On a spinning wheel's flyer, this guide leads yarn to the bobbin from any point along a smooth 12 mm round arm. The spinner moves it with one hand and no tools, and it stays where it is let go. The yarn has lumps up to 15 mm thick, and its end should be laid in from the side without threading.

Snagged yarn pulls on the guide with 10 N along the arm. The arm circles at 116 mm radius and about 1,040 rpm, so every gram counts: the guides on the two arms may stand at different places and upset the balance. From the arm's centreline, the bobbin's rim is 16 mm away on the inside, and a fixed deck passes 52 mm away on the outside. Wool must not catch on it. 600 a year.

A clamp with a screw would be heavy and slow to move, so I bend the whole guide from one piece of 1.5 mm wire. A coil of 2.7 turns grips the arm, wound 20 degrees tighter than it sits. Its two legs cross, so pinching them together opens the coil, and the yarn's pull tightens it.

One leg, 18 long, ends in a small finger ring. The other, 20 long, ends in the yarn's loop, 18.5 mm inside. The loop runs a little over one turn with 3 mm between its turns, so yarn slips in from the side.

On the loop's far side, 30 mm from the coil, 10 N bends the wire to 10 x 30 / 0.33 = 900 MPa. Only hard spring wire takes that, hence stainless 301. About 250 mm of it weighs 3.5 g.

The coil stands 7.5 mm from the arm's centreline, well clear of the bobbin. Tumbling smooths the wire for the wool. How well the coil holds against a 10 N snag is still to be tested.

The model, in FreeCAD:

```python
"""Guide eye. The coil grips the arm. Its legs cross, so that pinching ring and loop together opens it, and the yarn's pull tightens it."""

import FreeCAD as App
import Part
from FreeCAD import Vector

ARM_D = 12
GUIDE_WIRE, LOOP_LEG, LOOP_R, LOOP_PITCH, LOOP_TURN = 1.5, 20, 10, 4.5, 420
COIL_R = (ARM_D + GUIDE_WIRE) / 2
COIL_PITCH = 1.6
COIL_TURN = 960
COIL_L = COIL_PITCH * COIL_TURN / 360
GRIP_LEG, GRIP_R = 18, 4  # finger ring


def pigtail(leg, r, pitch):
    """A leg from the origin along y, and an open loop that curls to its left."""
    loop = Part.makeHelix(pitch, pitch * LOOP_TURN / 360, r).translated(Vector(-r, leg, 0))
    return Part.Wire([Part.makeLine(Vector(0, 0, 0), Vector(0, leg, 0)), *loop.Edges])


def guide_path():
    ring = Part.makeHelix(COIL_PITCH, COIL_PITCH, GRIP_R).translated(Vector(COIL_R - GRIP_R, -GRIP_LEG, -COIL_PITCH))
    grip_leg = Part.makeLine(Vector(COIL_R, -GRIP_LEG, 0), Vector(COIL_R, 0, 0))
    coil = Part.makeHelix(COIL_PITCH, COIL_L, COIL_R)
    turn = App.Placement(Vector(0, 0, 0), App.Rotation(Vector(0, 0, 1), COIL_TURN))
    coil_end = turn * App.Placement(Vector(COIL_R, 0, COIL_L), App.Rotation())
    eye = pigtail(LOOP_LEG, LOOP_R, LOOP_PITCH)
    eye.Placement = coil_end
    return Part.Wire([*ring.Edges, grip_leg, *coil.Edges, *eye.Edges])


path = guide_path()
d = GUIDE_WIRE

start = path.Edges[0]
t = start.FirstParameter
profile = Part.Wire([Part.makeCircle(d / 2, start.valueAt(t), start.tangentAt(t))])

result = path.makePipeShell([profile], True, False)
Part.show(result)
```
